A solenoid's pressure tube, 15 mm bore and 18.9 mm outside, needs its rear end closed while a hand-override pin still passes through. From the plug's inner face, the tube's end lies 2.7 mm outward, and the magnetic armature rests 2 mm inward. The pin is 3.95 mm across and slides 3 mm inward from rest, where its head, 6.5 mm across and 2 mm thick, stops against the inner face; its O-ring, sealing in a 4 mm bore, works between 2 and 6.3 mm from the inner face and is put in from inside. A 5.8 mm return spring stands on the outer face, 9 mm out. A ring with a 19 mm hole must later pass over the whole end. Oil at 160 bar acts on the inside, and 20,000 are made a year.

Pressure on the 15 mm bore gives 16 MPa × 177 mm² = 2.8 kN, which the joint must hold for good, so the plug is welded in. Stainless 304 suits the weld. It is also non-magnetic: a magnetic plug so close behind the armature would pull it the wrong way.

The plug is turned from bar. A 14.94 mm spigot, 2.7 mm long, centres it in the tube, and its 18.9 mm shoulder butts on the tube's end. The shoulder matches the tube's outside. The 19 mm ring has only 0.05 mm of room all round, so the weld bead is turned flush with both; then the ring slides over.

The 4 mm hole is reamed after welding, because heat may distort it. It is 9 mm long and guides the pin beyond the seal on the outer side. At the inner end it opens to 4.6 mm over 0.9 mm, which leads the O-ring in and ends before the seal's working range.

The part in FreeCAD (millimetres):

```python
"""Tube plug."""

import FreeCAD as App
import Part
from FreeCAD import Vector

EDGE = 0.3  # how far the seal's lead-in widens the hole, on the radius
STROKE = 3
TUBE_HOLE = 19
TUBE_D = TUBE_HOLE - 0.1
TUBE_BORE = 15
POLE_D = TUBE_BORE - 0.06
POLE_FACE_AT = 24
TUBE_END_AT = 60
ARMATURE_L = 28
SHIM_T = 0.3
ARMATURE_AT = POLE_FACE_AT + STROKE + SHIM_T
PLUG_HOLE, PLUG_L = 4, 9
OVERRIDE_HEAD_T = 2
PLUG_AT = ARMATURE_AT + ARMATURE_L + OVERRIDE_HEAD_T
PLUG_SPIGOT_L = TUBE_END_AT - PLUG_AT

plug = Part.makeCylinder(POLE_D / 2, PLUG_SPIGOT_L)
plug = plug.fuse(Part.makeCylinder(TUBE_D / 2, PLUG_L - PLUG_SPIGOT_L, Vector(0, 0, PLUG_SPIGOT_L)))
plug = plug.cut(Part.makeCylinder(PLUG_HOLE / 2, PLUG_L))
plug = plug.cut(Part.makeCone(PLUG_HOLE / 2 + EDGE, PLUG_HOLE / 2, 3 * EDGE))  # lead-in for the seal

result = plug.removeSplitter()
Part.show(result)
```
